Between a robot's motor stage and its output gear runs an intermediate shaft, which has to drive the output gear at 12:1. Take the shoulder of its first bearing as zero. The output gear lies from 3 to 31 mm: 144 teeth, module 1.5, profile shift −0.4, at 117 mm centre distance. The motor's wheel has a 14.98 mm bore with a 5 mm keyway; its hub lies from 34 to 51 mm, its 14 mm wide disc, 151 mm across, at the near end. Two taper roller bearings with 15 mm bores and 11 mm wide inner rings sit outside these, at −11 to 0 and 51 to 62 mm. The output gear takes 700 N·m at peak, reversing. All runs in oil; 2,000 shafts are needed a year.

The shaft carries 700 / 12 = 58 N·m, and its teeth 58 / 0.009 = 6.5 kN. A separate pinion on a 15 mm shaft would have hardly any wall under its teeth, so I cut them from the shaft itself: 12 teeth, shifted +0.4 against undercut, 22.2 mm across the tips.

The root is 15.45 mm, just above the 15.01 mm journals, so the hob runs out at both ends. The teeth extend from 0 to 34 mm, past the gear, and their end faces serve as shoulders for the first bearing and the wheel.

The wheel is pressed on with 0.03 mm of interference. Its disc alone grips about 110 N·m at a friction of 0.12, and a key in a seat 14 × 5 × 3 mm backs it up.

The steel is 16MnCr5, case-hardened for the flanks with a tough core for the reversing bending, then ground on journals and flanks.

CAD program (build123d, mm):

```python
"""Shoulder pinion shaft. The first bearing's shoulder, zero in the brief, is at z = 99 here; z runs the same way."""

import math
from collections import namedtuple
from build123d import *

LEAD_IN = 0.5
Teeth = namedtuple("Teeth", "module count shift")
SHIFT, BACKLASH = 0.4, 0.02  # each wheel's teeth are thinned by this, in modules
MAIN_PINION = Teeth(1.5, 12, SHIFT)
KEY_W = 5
KEY_L = 14
KEY_SEAT = 3
WHEEL_BORE = 15
SEAT = 0.01
WAY = {"+X": Vector(1, 0, 0), "-X": Vector(-1, 0, 0), "+Y": Vector(0, 1, 0), "-Y": Vector(0, -1, 0), "+Z": Vector(0, 0, 1), "-Z": Vector(0, 0, -1)}
SUBTRACT = Mode.SUBTRACT


def tip_d(teeth):
    return teeth.module * (teeth.count + 2 + 2 * teeth.shift)


def polar(r, angle, about=(0, 0)):
    return about[0] + r * math.cos(math.radians(angle)), about[1] + r * math.sin(math.radians(angle))


def corners(u, v, about=(0, 0)):
    return [(about[0] + a * u, about[1] + b * v) for a, b in ((1, 1), (-1, 1), (-1, -1), (1, -1))]


def across(axis, level):
    """The sketch plane square to an axis: (y, z) across X, (x, z) across Y, (x, y) across Z."""
    return {"X": Plane.YZ.offset(level), "Y": Plane.XZ.offset(-level), "Z": Plane.XY.offset(level)}[axis[-1]]


def spot(side, level, at=(0, 0), spin=0):
    """A place on that plane, with its own z toward the side."""
    plane = across(side, level)
    return Location(Plane(plane.from_local_coords(tuple(at)), x_dir=plane.x_dir, z_dir=WAY[side])) * Rot(0, 0, spin)


def outline(arcs):
    """A sketch drawn anticlockwise round the arcs (u, v, r) and their tangents; r is 0 at a corner, negative in a hollow."""
    runs = []
    for (u0, v0, r0), (u1, v1, r1) in zip(arcs, arcs[1:] + arcs[:1]):
        if len(arcs) > 1:
            normal = math.degrees(math.atan2(v1 - v0, u1 - u0) - math.acos((r0 - r1) / math.hypot(u1 - u0, v1 - v0)))
            runs.append((polar(r0, normal, (u0, v0)), polar(r1, normal, (u1, v1)), normal))
    with BuildSketch() as sketch:
        if len(arcs) == 1:
            with Locations(arcs[0][:2]):
                Circle(arcs[0][2])
        else:
            with BuildLine():
                for (u, v, r), before, after in zip(arcs, runs[-1:] + runs, runs):
                    if r:
                        turn = (after[2] - before[2]) % 360 - (360 if r < 0 else 0)
                        ThreePointArc(before[1], polar(r, before[2] + turn / 2, (u, v)), after[0])
                    Line(after[0], after[1])
            make_face()
    return sketch.sketch.face()


def sharp(*points):
    return [(u, v, 0) for u, v in points]


def prism(arcs, axis, start, end, draft=0, edge=0):
    """An outline extruded along an axis, with draft, and with its far edge rounded."""
    way, face = WAY["+" + axis[-1]] * math.copysign(1, end - start), across(axis, start) * outline(arcs)
    with BuildPart() as feature:
        extrude(face if face.normal_at().dot(way) > 0 else -face, abs(end - start), taper=draft)
        if edge:
            fillet(feature.faces().sort_by(Axis((0, 0, 0), way))[-1].edges(), edge)
    return feature.solid()


def revolved(points):
    """A section of (diameter, z) points, revolved about z."""
    with BuildPart() as feature:
        revolve(Face(Wire.make_polygon([(d / 2, 0, z) for d, z in points])), Axis.Z)
    return feature.solid()


def slab(arcs, axis, start, end, draft=0, edge=0, mode=Mode.ADD):
    add(prism(arcs, axis, start, end, draft, edge), mode=mode)


def spun(points, places=(Location(),), mode=Mode.ADD):
    add([place * revolved(points) for place in places], mode=mode)


def steps(z, *lengths):
    """(diameter, z) points of a stepped shaft or bore from z on; each length is (diameter, to z)."""
    points = []
    for d, to in lengths:
        points, z = points + [(d, z), (d, to)], to
    return points


Round = namedtuple("Round", "outside bore chamfer reliefs", defaults=((), LEAD_IN, ()))


def section(shape):
    """The closed section of a turned shape, with its square outer corners chamfered."""
    bore = list(shape.bore) or [(0, shape.outside[0][1]), (0, shape.outside[-1][1])]
    loop, points = [Vector(d / 2, z) for d, z in list(shape.outside) + bore[::-1]], []
    loop = [p for p, q in zip(loop, loop[1:] + loop[:1]) if (p - q).length > 1e-6]
    loop = [p for o, p, q in zip(loop[-1:] + loop, loop, loop[1:] + loop[:1]) if o.X or p.X or q.X]
    for before, here, after in zip(loop[-1:] + loop, loop, loop[1:] + loop[:1]):
        a, b = here - before, after - here
        size = min(shape.chamfer, a.length * 0.4, b.length * 0.4)
        broken = here.X > 0 and size > 0.1 and a.normalized().cross(b.normalized()).Z > 0.999
        points += [here - a.normalized() * size, here + b.normalized() * size] if broken else [here]
    return [(round(2 * p.X, 4), round(p.Y, 4)) for p in points]


def turned(shape):
    spun(section(shape))
    for d, z0, z1 in shape.reliefs:
        spun([(d, z0), (d + 10, z0), (d + 10, z1), (d, z1)], mode=SUBTRACT)


Cut = namedtuple("Cut", "kind side level at size depth above fit through more", defaults=((), 0, 0, 0, False, False, 0))


def pocket(side, level, arcs, depth):
    return Cut("pocket", side, level, arcs, 0, depth)


def pilot_drill(cut):
    """Diameter and full-size depth of the drill that makes or starts a hole."""
    if cut.kind == "thread":
        return cut.size - cut.more, cut.depth + (1 if cut.through else 2.5 * cut.more)
    return round(cut.size, 1) - (0.25 if cut.size > 13 else 0.2) if cut.fit else cut.size, cut.depth + (1 if cut.through or cut.fit else 0)


DRILL_POINT, JIG_POINT = (math.tan(math.radians(90 - angle / 2)) / 2 for angle in (140, 118))  # length of a drill's point, in diameters


def machined(cuts):
    """Takes faces, seats, pockets and holes off the piece that is being built."""
    waste = []
    for cut in cuts:
        out, d, deep = (1 if cut.side[0] == "+" else -1), cut.size, cut.depth
        if cut.kind == "face":
            slab(sharp(*corners(900, 900)), cut.side, cut.level, cut.level + out * 20, mode=SUBTRACT)
            continue
        if cut.kind == "pocket":
            waste.append(prism(cut.at, cut.side, cut.level - out * deep, cut.level + out))
            continue
        if cut.kind == "spigot":
            points = [(d - 2 * LEAD_IN, 0), (d, -LEAD_IN)] if cut.fit else [(d, 0)]
            points += [(d, -deep), (cut.more, -deep), (cut.more, 0)]
        elif cut.kind == "mouth":
            points = [(0, deep), (d + 4 * deep, deep), (d - 2 * deep, -2 * deep), (0, -2 * deep)]
        elif cut.kind in ("recess", "groove", "back_face"):
            deep += cut.through
            points = [(0, cut.above), *([(d + 2 * LEAD_IN, 0), (d, -LEAD_IN)] if cut.fit else [(d, cut.above)]), (d, -deep), (0, -deep)]
        else:
            drill, drilled = pilot_drill(cut)
            sink = cut.more if cut.kind == "hole" else 0
            points = [(0, 1), *([(sink, 1), (sink, 0), (d, (d - sink) / 2)] if sink else [(d, 1)])]
            points += [(d, -drilled)] if cut.through or drill == d else [(d, -deep), (drill, -deep), (drill, -drilled)]
            points += [(0, -drilled - (0 if drill > 25 else JIG_POINT if drill == d and not cut.through else DRILL_POINT) * drill)]
        tool = revolved(points)
        waste += [spot(cut.side, cut.level, at) * tool for at in cut.at]
    add(waste, mode=SUBTRACT)


def flank(module, count, shift, r, play=BACKLASH):
    """Half the angle of an involute tooth at radius r, in degrees; 20 degrees of pressure."""
    pressure = math.radians(20)
    roll = math.acos(min(1, module * count / 2 * math.cos(pressure) / r))
    return math.degrees((math.pi / 2 + 2 * shift * math.tan(pressure) - play) / count + math.tan(pressure) - pressure - math.tan(roll) + roll)


def toothed(teeth, z0, z1):
    """Cuts the gaps of a spur gear, one tooth on +x."""
    tip, pitch = tip_d(teeth) / 2 + 0.05, 360 / teeth.count
    root = tip_d(teeth) / 2 - 2.25 * teeth.module
    foot = max(root, teeth.module * teeth.count / 2 * math.cos(math.radians(20)))
    radii, edges = (foot, (foot + tip) / 2, tip), []
    for k in range(teeth.count):
        rising = [polar(r, k * pitch - flank(*teeth, r)) for r in radii]
        falling = [polar(r, k * pitch + flank(*teeth, r)) for r in radii[::-1]]
        half = flank(*teeth, foot)
        floor = [polar(root, (k + 0.05) * pitch + half), polar(root, (k + 0.95) * pitch - half)] if foot > root else []
        gap = [falling[-1], *floor, polar(foot, (k + 1) * pitch - half)]
        edges += [Edge.make_three_point_arc(*rising), Edge.make_line(rising[-1], falling[0]), Edge.make_three_point_arc(*falling), *map(Edge.make_line, gap, gap[1:])]
    extrude(Pos(0, 0, z0) * Face(Wire.make_circle(tip + 2), [Wire(edges)]), z1 - z0, dir=(0, 0, 1), clean=False, mode=SUBTRACT)


WHEEL_FROM = 133
WHEEL_HUB = 150
IDLER_BEARING = (15, 35, 11.75)
PINION_FROM = 99
IDLER_JOURNAL = WHEEL_BORE + SEAT


def pinion_shaft(start):
    width = IDLER_BEARING[2] - 0.75
    return Round(steps(start - width, (IDLER_JOURNAL, start), (tip_d(MAIN_PINION), WHEEL_FROM), (IDLER_JOURNAL, WHEEL_HUB + width)))


def key_seat(z):
    reach = (KEY_L - KEY_W) / 2
    return [pocket("+X", WHEEL_BORE / 2, [(0, z - reach, KEY_W / 2), (0, z + reach, KEY_W / 2)], KEY_SEAT)]


MAIN_KEY = (WHEEL_FROM + WHEEL_HUB) / 2
start = PINION_FROM

with BuildPart() as shaft:
    turned(pinion_shaft(start))
    machined(key_seat(MAIN_KEY))
    toothed(MAIN_PINION, start, WHEEL_FROM)

result = shaft.part
```
